At its three highest settings, the chassis of a welding positioner hangs on a 32 mm steel pin through each of two channel posts. This part links the pin to the chassis side plate, inside the post. Take the plate's outer face and the pin's axis as datums. The post's web, 15 mm thick, starts 74 mm out from the plate, and its flanges stand 350 mm apart. The plate's lower edge is 20.5 mm above the pin's axis. Another pin position crosses 284 mm above it. At the lowest setting a floor beam stands 67 mm out from the plate, its top 29.5 mm below the axis, and the chassis can shift 3 mm sideways. The post carries up to 30 kN of chassis weight through each pin. Build rate: 80 a year.

The pin lies below the plate's edge, so the part must hang down from the plate. A 60 mm square bar, 210 mm long, does this with one saw cut at each end and one drilled hole. At 60 mm deep it leaves 7 mm to the floor beam, enough for the 3 mm of side play.

The hole is 33 mm, 1 mm over the pin, and sits 35 mm from the lower end. The chassis rests on the pin with the top of the hole, at its mouth. The pin tips a little and presses on the bottom at the inner end with some 25 kN, which the 18 mm of steel below the hole carries. Above the axis the bar runs up 175 mm, of which 154 mm lies against the plate for welding. It stops well short of the other pin.

The pin sticks out 21.5 mm from the bar to the middle of the post's web, so it presses harder at the mouth of the hole. The peak there is about 96 MPa, which plain S235 bears.

The part in CadQuery (millimetres):

```python
"""Pin lug. Along z, which points up, with the pin's hole on the y axis.

The origin lies on the pin's axis, halfway through the bar's thickness and so 30 mm out from the plate's outer face; either y face may go against the plate.
"""

import cadquery as cq

PIN_SHANK = 32
PIN_PLAY = 1
PIN_LUG, PIN_LUG_L, PIN_LUG_END = 60, 210, 35  # a lug inside each post takes the pin at the three top settings

lug = (
    cq.Workplane("XY", origin=(0, 0, -PIN_LUG_END))
    .box(PIN_LUG, PIN_LUG, PIN_LUG_L, centered=(True, True, False))
)
pin_hole = cq.Workplane("XZ").circle((PIN_SHANK + PIN_PLAY) / 2).extrude(PIN_LUG / 2, both=True)

result = lug.cut(pin_hole)
```
